Two identical plates under a fogger's base let it tilt by 30° and give the actuator its lever, so 100 are needed a year. With x forward and z up from the tilt axis, each plate takes a flanged bush of 18 mm outside diameter at 0/0, with 9 mm of it in the plate, and a 10 mm clevis pin at −47/−32; the base's underside is at z 15, with M6 clearance holes at x −20 and 54 and a slot of 20.4 × 12.4 mm centred at x 7, all on the plate's middle plane. The actuator's trunnion block, 24 mm high, sits at 53/−32 and overlaps the plate sideways, and the actuator pulls each plate with up to 0.56 kN, outdoors.

Stress hardly matters here: 0.56 kN on a lever that grows from 32 mm to 44 mm at full tilt is 25 N m at most, under 20 MPa in a plate this deep. The thickness comes from the top edge, which takes two M6 threads from above. At 12 mm they keep 3 mm of metal on each side, and the bush is supported over its full 9 mm. Aluminium 6061-T6 keeps such a thick plate light.

The blank is laser-cut flat. Bush and pin holes are then reamed and the edge is tapped 14 mm deep.

A tab, 20 mm long and 3 mm high, rises into the base's slot with 0.4 mm of play and places the plate before the screws are tightened. At the front the lower edge stays at z −9, 11 mm above the trunnion block. Toward the rear the plate drops in a rounded arm to the clevis pin. It is powder-coated with both bores and the threads masked.

The model, in build123d:

```python
"""Cradle cheek, drawn flat: x runs forward, y runs up (the brief's z), and the tilt axis is at 472/446."""

from build123d import *

PITCH = {3: 0.5, 4: 0.7, 5: 0.8, 6: 1, 8: 1.25, 10: 1.5}  # ISO coarse threads
MOUNT_X = (441, 538)
ELEVATION = (472, 446)
CLEVIS = (425, 414)
CHEEK_T = 12
CHEEK_CHIN = 437
CHEEK_SCREWS = (452, 526)
CHEEK_TAB_X = 479
CHEEK_TAB_L = 20
CHEEK_TAB_H = 3
BASE_Z = 461
CUT = Mode.SUBTRACT


def half(*corners):
    """Half a section through the z axis. A corner is (diameter, z), or (diameter, z, chamfer)."""
    with BuildSketch(Plane.XZ) as section:
        Polygon(*[(c[0] / 2, c[1]) for c in corners], align=None)
        for d, z, size in [c for c in corners if len(c) == 3]:
            chamfer(section.vertices().sort_by_distance((d / 2, z))[0], size)
    return section.sketch


def outline(corners, plane=Plane.XY):
    """A polygon. A corner is (x, y), or (x, y, radius)."""
    with BuildSketch(plane) as shape:
        Polygon(*[c[:2] for c in corners], align=None)
        for x, y, radius in [c for c in corners if len(c) == 3 and c[2]]:
            fillet(shape.vertices().sort_by_distance((x, y))[0], radius)
    return shape.sketch


def tapped(size, depth):
    """A blind tapped hole down from z = 0, with the room that its tap needs."""
    core, floor = size - PITCH[size], -depth - 2 * PITCH[size]
    with BuildPart() as hole:
        revolve(half((0, 0), (size, 0), (size, -depth), (core, -depth), (core, floor), (0, floor - 0.3 * core)), Axis.Z)
    return hole.part


def facing(origin, z, x=None):
    """A place whose z axis points along z."""
    return Plane(origin, x_dir=x or ((0, 1, 0) if abs(z[0]) > 0.5 else (1, 0, 0)), z_dir=z).location


(rear, front), (x, z) = MOUNT_X, CLEVIS
with BuildPart() as cheek:
    extrude(outline([(rear, BASE_Z), (rear, z + 26, 10), (x - 17, z + 2, 11), (x - 1, z - 16, 11), (ELEVATION[0] - 10, CHEEK_CHIN - 8, 20), (ELEVATION[0] + 12, CHEEK_CHIN - 8, 15),
                     (ELEVATION[0] + 26, CHEEK_CHIN, 15), (front, CHEEK_CHIN, 4), (front, BASE_Z)]), CHEEK_T / 2, both=True)
    with Locations((CHEEK_TAB_X, BASE_Z)):
        Box(CHEEK_TAB_L, 2 * CHEEK_TAB_H, CHEEK_T)
    with Locations(ELEVATION):
        Hole(18 / 2)
    with Locations(CLEVIS):
        Hole(10 / 2)
    with Locations(*[facing((screw, BASE_Z, 0), (0, 1, 0)) for screw in CHEEK_SCREWS]):
        add(tapped(6, 14), mode=CUT)

result = cheek.part
```
